In a folding desk riser an inner and an outer leg cross side by side with a gap between them. This part holds them apart and is the pivot on which the outer leg swings. Nothing can run across to the other pair of legs. The datum is the inner leg's outer face.

- Inner leg: 20 mm wide tube with a 12 mm hole through both walls; the part must be fixed firmly to it, without crushing it.
- Outer leg: plastic bushes of 12.2 mm bore, whose flange faces lie 32 and 54 mm out. It must swing freely through 84° against the inner leg.
- An M8 bolt with washers runs through the whole pivot.
- Load: 1,250 N across the axis, 43 mm out.
- 40,000 needed a year; indoor use, no maintenance.

This is a short cantilever, and its root inside the inner leg is the critical place. The hole there allows an 11.9 mm journal, and the bolt needs an 8.2 mm bore. That leaves a modulus of 128 mm³. The moment is 1,250 N × 43 mm = 54 N m, so the stress is 420 MPa without help from the bolt. S355 would yield; quenched and tempered 42CrMo4 has ample reserve.

Between the legs the body grows to a 16 mm collar, 31.7 mm long, whose shoulders bear on the inner leg and on the bush's flange.

The two journals differ in length on purpose. The inner one is 19.8 mm, 0.2 mm short of the leg's width, so the bolt clamps the leg but can't crush it. The outer one is 22.6 mm, 0.6 mm longer than the bushes over their flanges, so that leg stays free when the bolt is tight.

It is turned from bar in two chuckings, each taking one journal and half of the bore, with 0.2 mm chamfers at the ends.

The model, in CadQuery:

```python
"""Pivot spacer."""

import cadquery as cq

LEG = 20
OUTER_Y, INNER_Y = 145, 92
FLANGE_T = 1
JOURNAL = 11.9
END_PLAY = 0.3
SPACER_D = 16
SPACER_CHAMFER = 0.2
M8_HOLE = 8.2
COLLAR_L = OUTER_Y - INNER_Y - LEG - FLANGE_T - END_PLAY
INNER_JOURNAL = LEG - 0.2  # a little short: the bolt clamps the inner leg, and can't crush it
OUTER_JOURNAL = LEG + 2 * (FLANGE_T + END_PLAY)  # long, so that the outer leg stays free

result = (
    cq.Workplane("XY")
    .circle(SPACER_D / 2)
    .extrude(COLLAR_L)
    .faces("<Z")
    .workplane(origin=(0, 0, 0))
    .circle(JOURNAL / 2)
    .extrude(INNER_JOURNAL)
    .faces(">Z")
    .workplane(origin=(0, 0, 0))
    .circle(JOURNAL / 2)
    .extrude(OUTER_JOURNAL)
    .faces("<Z or >Z")
    .edges()
    .chamfer(SPACER_CHAMFER)
    .faces(">Z")
    .workplane(origin=(0, 0, 0))
    .hole(M8_HOLE)
)
```
